Links sometimes stick in the load sheave of a hand chain hoist, and something fixed has to lift them out at the bottom, whichever way the sheave turns. The sheave is 64 mm across and has a round-bottomed groove for the upright links, 9 mm wide and 29 mm across at its root, midway between two 5 mm side plates that stand 40 mm apart. Each plate offers a slot 5.7 mm wide and 10.7 mm high, centred 42 mm below the sheave's axis. The chain is slack here and weighs at most 105 N (461 links of 23 g), though a stuck link can push harder; the place is dusty and damp, and 3,000 are needed a year.

This part needs a finger in the groove and a firm hold in both plates, and a flat profile gives both. I laser-cut it from 5 mm C45, harden it to 35 HRC against rubbing links, then tumble and zinc-plate it.

The tongue is 7 mm wide and ends 17 mm from the sheave's axis, 2.5 mm short of the groove's root. It has 1 mm of room on each side. The body is 38.6 mm wide between the plates, so it can shift 0.7 mm either way, which leaves the tongue 0.3 mm. The tabs' 0.35 mm of room above and below lets it tilt by 0.8 degrees as well, and then only about 0.05 mm is left. The tongue may brush the groove's side now and then, but the part is loose enough to give way.

Tabs 10 mm high sit in the slots and, with the part centred, stop 0.2 mm below the plates' outer faces. When it shifts, one tab stands up to 0.5 mm proud, where nothing lies against the plate. Closing the plates traps the part, so it needs no screws.

The slack chain's whole weight at the tip bends the 18 mm tongue to 105 x 18 / (7 x 5² / 6) = 65 MPa. The rest of the hardened steel's strength is there for a stuck link.

The part in OpenSCAD (millimetres):

```openscad
// Stripper. Its tabs sit in both plates, and its tongue reaches into the sheave's groove.
// The origin is on one flat face, level with the slots' middle, 42 mm below the sheave's axis.
// X runs from plate to plate, and Y points up to the sheave.

$fn = 96;

GAP = 40;
PLATE_T = 5;
FACE = GAP / 2 + PLATE_T;
STRIPPER_TIP = 17;
STRIPPER_AT = 42;
STRIPPER_TAB = 10;
PLAY = 0.2;
ROUGH_PLAY = 0.7;

INSIDE = GAP / 2 - ROUGH_PLAY;

function unit(v) = v / norm(v);
function xy(corner) = [corner[0], corner[1]];

// The points of a square corner at p, rounded between the directions u and v.
function corner_arc(p, u, v, radius) =
    radius == 0 ? [p] :
    let (steps = $fn / 4)
    [for (i = [0 : steps])
        let (a = 90 * i / steps)
        p + radius * ((1 - sin(a)) * u + (1 - cos(a)) * v)];

// An outline from (x, y, radius) corners, all of them square.
module rounded(corners) {
    n = len(corners);
    polygon([
        for (i = [0 : n - 1])
            let (
                p = xy(corners[i]),
                before = xy(corners[(i + n - 1) % n]),
                after = xy(corners[(i + 1) % n])
            )
            each corner_arc(p, unit(before - p), unit(after - p), corners[i][2])
    ]);
}

function mirrored(half) = concat(
    half,
    [for (i = [len(half) - 1 : -1 : 0]) [-half[i][0], half[i][1], half[i][2]]]
);

half = [
    [INSIDE, -9, 1],
    [INSIDE, -STRIPPER_TAB / 2, 0],
    [FACE - PLAY, -STRIPPER_TAB / 2, 1],
    [FACE - PLAY, STRIPPER_TAB / 2, 1],
    [INSIDE, STRIPPER_TAB / 2, 0],
    [INSIDE, 7, 1],
    [3.5, 7, 1],
    [3.5, STRIPPER_AT - STRIPPER_TIP, 2]
];

module stripper() {
    linear_extrude(PLATE_T)
        rounded(mirrored(half));
}

stripper();
```
